- Two clamps hold a corrugated plastic conduit to a robot's moving arm. Each has two of these pieces, so 1,200 are needed a year.
- Datum: a flat pad on the arm, 26 mm along the conduit and 70 across it.
- The conduit is 42.5 mm across. Its axis runs 26 mm above the pad.
- The pad has two M5 threads, 27.5 mm to either side of that axis.
- The conduit must neither slide nor be crushed. The arm's motion pulls it with about 30 N.
- Nothing may stand out that could snag a sleeve or a cable.
- Technicians change the conduit with a hex key, in a dusty welding shop.

If the clamp splits on the conduit's axis, both pieces can be the same, which leaves one part to make and stock. Each half is 26 mm high, 68 long and 20 wide, with half the bore in it.

The bore is 41.7 mm, 0.8 under the conduit, so the closed halves grip it and then meet face to face. The screws can't crush it further. Acetal is smooth enough not to chafe the conduit, and tough enough for the 5 mm left under the bore. It is cut from plate, since 1,200 a year of so simple a shape doesn't call for a mould.

Two 5.5 mm holes, 55 mm apart, pass M5 screws through both halves. Counterbores, 9 mm wide and 5 deep, sink the heads flush. The two edges at the ends of the face opposite the split are rounded by 3 mm.

The model, in build123d:

```python
"""Clamp half."""

import math
from functools import cache
from typing import NamedTuple
from build123d import *

STOCK = 3
LEAD = 0.5  # lead-in chamfer of seats and spigots
PITCH = {3: 0.5, 4: 0.7, 5: 0.8, 6: 1, 8: 1.25, 10: 1.5, 14: 2, 16: 2}
CLEAR = {3: 3.4, 4: 4.5, 5: 5.5, 6: 6.6, 8: 9, 10: 11, 14: 15.5, 16: 18}
DRILL_POINT = 140
GROOVE_WIDTH = 2.5
NOTCH = 4


def at(x, y, z, way="+Z"):
    """A place whose z axis points the given way."""
    z_dir = [(way[0] == "+") * 2 - 1 if way[1] == axis else 0 for axis in "XYZ"]
    return Plane((x, y, z), (0, z_dir[0], 0) if way[1] == "X" else (1, 0, 0), z_dir).location


def lift(z):
    return Pos(0, 0, z)


def flip(z=0):
    """A face at height z that looks down."""
    return at(0, 0, z, "-Z")


def corners(x, y):
    return (x, y), (-x, y), (-x, -y), (x, -y)


class Holes(NamedTuple):
    """A pattern of holes in a face. kind: drill, flat, tap, ream, bore or groove. A tapped hole's depth is that of its thread."""
    face: Location
    points: tuple
    d: float
    depth: float
    kind: str = "drill"
    through: bool = False
    fine: float = 0  # pitch of a fine thread

    @property
    def pitch(self):
        return self.fine or PITCH[self.d]

    @property
    def core(self):
        """The drill that makes the hole."""
        return round(self.d - self.pitch + 0.01, 1) if self.kind == "tap" else self.d

    @property
    def drilled(self):
        return self.depth + 3 * self.pitch if self.kind == "tap" and not self.through else self.depth

    def places(self, above=0):
        return [self.face * Pos(x, y, above) for x, y in self.points]


def clearance(face, points, screw, depth):
    return Holes(face, points, CLEAR[screw], depth, through=True)


def spot(face, points, d, depth):
    """A flat floor at the face, cut from `depth` above it."""
    return Holes(face * lift(depth), points, d, depth, "flat")


class Facing(NamedTuple):
    """A milled plane, x0 to x1 by y0 to y1 in the face."""
    face: Location
    x0: float
    x1: float
    y0: float
    y1: float
    stock: float = STOCK


class Notch(NamedTuple):
    """A zero notch: a slot in a face, from its round end along x."""
    face: Location
    length: float
    depth: float


CONDUIT = 42.5
CLAMP_LENGTH = 68
CLAMP_WIDTH = 20
CLAMP_HALF = 26
CLAMP_SCREWS = 55
CLAMP_BORE = CONDUIT - 0.8  # the closed halves squeeze the conduit
CLAMP_SINK = 5  # the screws' heads lie flush
CLAMP_POINTS = ((0, CLAMP_SCREWS / 2), (0, -CLAMP_SCREWS / 2))
CLAMP_HOLES = clearance(flip(CLAMP_SINK), CLAMP_POINTS, 5, CLAMP_HALF - CLAMP_SINK)
CLAMP_SEATS = spot(CLAMP_HOLES.face, CLAMP_POINTS, 9, CLAMP_SINK)


def outline(points, radius=0):
    """A polygon; a point's third number is its own corner radius."""
    area = sum(a[0] * b[1] - a[1] * b[0] for a, b in zip(points, (*points[1:], points[0])))
    with BuildSketch() as shape:
        Polygon(*[p[:2] for p in points[::1 if area > 0 else -1]], align=None)
        for p in points:
            if r := p[2] if len(p) > 2 else radius:
                fillet(shape.vertices().sort_by_distance((*p[:2], 0))[0], r)
    return shape.face()


def rounded(width, height, radius, x=0, y=0):
    return outline([(x + u, y + v) for u, v in corners(width / 2, height / 2)], radius)


def disc(d, x=0, y=0):
    with BuildSketch() as shape:
        with Locations((x, y)):
            Circle(d / 2)
    return shape.face()


def slot(start, end, width):
    with BuildSketch() as shape:
        SlotCenterPoint((Vector(start) + Vector(end)) / 2, end, width)
    return shape.face()


@cache
def turned(*profile):
    """A (radius, z) profile revolved about z."""
    with BuildPart() as body:
        revolve(Plane.XZ * outline(profile), Axis.Z)
    return body.part


def prism(shape, start, end, edge=0):
    """A shape from one height to another, with both rims rounded."""
    with BuildPart() as body:
        extrude(lift(start) * shape, end - start, dir=(0, 0, 1))
        if edge:
            fillet([e for k in (0, -1) for e in body.edges().group_by(Axis.Z)[k]], edge)
    return body.part


def put(body, *places, mode=Mode.ADD):
    with Locations(*(places or [Location()])):
        add(body, mode=mode)


def cut(body, *places):
    put(body, *places, mode=Mode.SUBTRACT)


def hole_body(h):
    r, start = h.d / 2, 1 if h.through else 0
    if h.kind == "groove":
        return turned((r - GROOVE_WIDTH / 2, 0), (r - GROOVE_WIDTH / 2, -h.depth), (r + GROOVE_WIDTH / 2, -h.depth), (r + GROOVE_WIDTH / 2, 0))
    mouth = ((0, 0), (r + LEAD, 0), (r, -LEAD)) if h.kind == "bore" else ((0, start), (r, start))
    if h.through or h.kind in ("flat", "bore"):
        return turned(*mouth, (r, -h.depth - start), (0, -h.depth - start))
    core = h.core / 2 if h.kind != "ream" else r - 0.1
    end = h.drilled + (h.kind == "ream")
    step = ((r, -h.depth), (core, -h.depth)) if core < r else ()
    return turned(*mouth, *step, (core, -end), (0, -end - core / math.tan(math.radians(DRILL_POINT / 2))))


def machine(*features):
    """Cuts facings, notches and hole patterns from the part that is being built."""
    for f in features:
        if isinstance(f, Facing):
            cut(prism(rounded(f.x1 - f.x0, f.y1 - f.y0, 0, (f.x0 + f.x1) / 2, (f.y0 + f.y1) / 2), 0, f.stock + 0.5), f.face)
        elif isinstance(f, Notch):
            cut(prism(slot((0, 0), (f.length, 0), NOTCH), -f.depth, 1), f.face)
        else:
            cut(hole_body(f), *f.places())


def clamp_outline():
    with BuildSketch() as half:
        add(outline([(-CLAMP_LENGTH / 2, 0, 3), (CLAMP_LENGTH / 2, 0, 3), (CLAMP_LENGTH / 2, CLAMP_HALF), (-CLAMP_LENGTH / 2, CLAMP_HALF)]))
        add(disc(CLAMP_BORE, 0, CLAMP_HALF), mode=Mode.SUBTRACT)
    return half.face()


with BuildPart() as half:
    put(prism(clamp_outline(), -CLAMP_WIDTH / 2, CLAMP_WIDTH / 2), at(0, 0, 0, "+X"))
    machine(CLAMP_SEATS, CLAMP_HOLES)

result = half.part
```
